The front disc of a centrifugal fan wheel guides air from the inlet into the blades and ties their front edges together. Heights are measured from the wheel's rear disc.

Eleven blades, 0.8 mm thick, end at radius 80. Their front edges rise inward at 34°, from 35 mm high at radius 80 to 46 mm at radius 64, then curve up to corners that stand 57 mm high inside radius 60.9. Each blade has two tabs, 3.6 x 0.8 mm, at radii 67 and 74.8, standing 25° off the tangent, which are folded over this part and struck flat. Seen from the front, the inner tab stands 13.5° clockwise of the outer.

In front is a fixed inlet ring of 126 mm bore, with its rear edge at 55 mm. Air must not leak back between ring and wheel; keep 1 to 2 mm of running clearance.

At 3,600 rpm each blade pulls outward with 72 N here. Oil mist, coolant splashes. The wheel may be up to 180 mm across. 20,000 a year.

A ring of 0.8 mm stainless 304 is pressed to a cone, and its hole is flanged up into a lip. The cone takes the blades' 34°, so their edges lie against it.

The lip has a 122 mm bore, 0.1 mm a side outside the blades' corners, and is 123.6 mm outside. That leaves 1.2 mm to the fixed ring. It rises to 58 mm and so overlaps the ring by 3 mm, which makes the way back longer for leaking air. A bend of 6 mm inside radius, 6.8 mm on the air's side, joins lip and cone; it draws easily and turns the air gently.

The rim is 162 mm across, 1 mm beyond the blades. At 3,600 rpm its own hoop stress is 7,900 x 0.081² x 377² = 7 MPa. The blades add 11 x 72 / (2π x 26 mm²) = 5 MPa, so the sheet is thick enough.

Twenty-two slots of 3.8 x 1.0 mm take the tabs. They are only slightly larger, so that a struck tab swells and fills its slot without play.

CAD program (CadQuery, mm):

```python
"""Shroud."""

from math import acos, cos, degrees, radians, tan
import cadquery as cq

PLATE_Z = 24  # air side of the back plate (the rear disc); like LIP_Z, a height above the motor's mounting face
LIP_Z = 82
SHEET = 0.8
WHEEL_R, LIP_R, LIP_BEND = 81, 61, 6
SHROUD_SLOPE, OUTLET_H = 34, 34.5
BLADES, BLADE_START = 11, 7
BLADE_R, BLADE_OFFSET = 75, 32  # radius of the blade, and its centre's distance from the axis
BLADE_IN, BLADE_OUT = 58, 80  # leading and trailing edge, from the axis
TAB_AT = (67, 74.8)
SLOT_L, SLOT_W = 3.8, 1  # in the shroud; a tab swells to this size as it is struck flat


def lean(height, angle):
    return height * tan(radians(angle))


def corner(x, y):
    return cq.selectors.NearestToPointSelector((x, y, 0))


def shroud_z(r):
    """Height of the shroud's air side over the back plate."""
    return OUTLET_H + lean(WHEEL_R - r, SHROUD_SLOPE)


def sweep_at(r):
    """Angle about the blade's own centre at which it crosses the wheel's radius r."""
    return -degrees(acos((r**2 - BLADE_OFFSET**2 - BLADE_R**2) / (2 * BLADE_OFFSET * BLADE_R)))


def turn(angle):
    return cq.Location((0, 0, 0), (0, 0, 1), angle)


BLADE_MID = (sweep_at(BLADE_IN) + sweep_at(BLADE_OUT)) / 2
BLADE_FRAME = cq.Location((BLADE_OFFSET, 0, 0)) * turn(BLADE_MID + 90)
BLADE_PLACES = [turn(BLADE_START + k * 360 / BLADES) * BLADE_FRAME for k in range(BLADES)]
TABS = [turn(sweep_at(r) - BLADE_MID) * cq.Location((0, -BLADE_R, 0)) for r in TAB_AT]


def tab_slots(width, fold):
    """Each tab bears on the edge of its slot that it is folded over: the inner (1) or the outer (-1)."""
    shift = cq.Location((0, fold * (SHEET - width) / 2, 0))
    return [place * tab * shift for place in BLADE_PLACES for tab in TABS]


height = LIP_Z - PLATE_Z
rise = SHEET / cos(radians(SHROUD_SLOPE))
knee = (LIP_R + SHEET, shroud_z(LIP_R + SHEET) + rise)
section = (
    cq.Sketch()
    .polygon([
        (WHEEL_R, OUTLET_H),
        (WHEEL_R, OUTLET_H + rise),
        knee,
        (LIP_R + SHEET, height),
        (LIP_R, height),
        (LIP_R, shroud_z(LIP_R)),
        (WHEEL_R, OUTLET_H),
    ])
    .vertices(corner(*knee))
    .fillet(LIP_BEND)
    .reset()
    .vertices(corner(LIP_R, shroud_z(LIP_R)))
    .fillet(LIP_BEND + SHEET)
    .reset()
)
slots = cq.Workplane("XY").pushPoints(tab_slots(SLOT_W, 1)).rect(SLOT_L, SLOT_W).extrude(height)
shroud = cq.Workplane("XZ").placeSketch(section).revolve(360, (0, 0, 0), (0, 1, 0)).cut(slots)

result = shroud
```
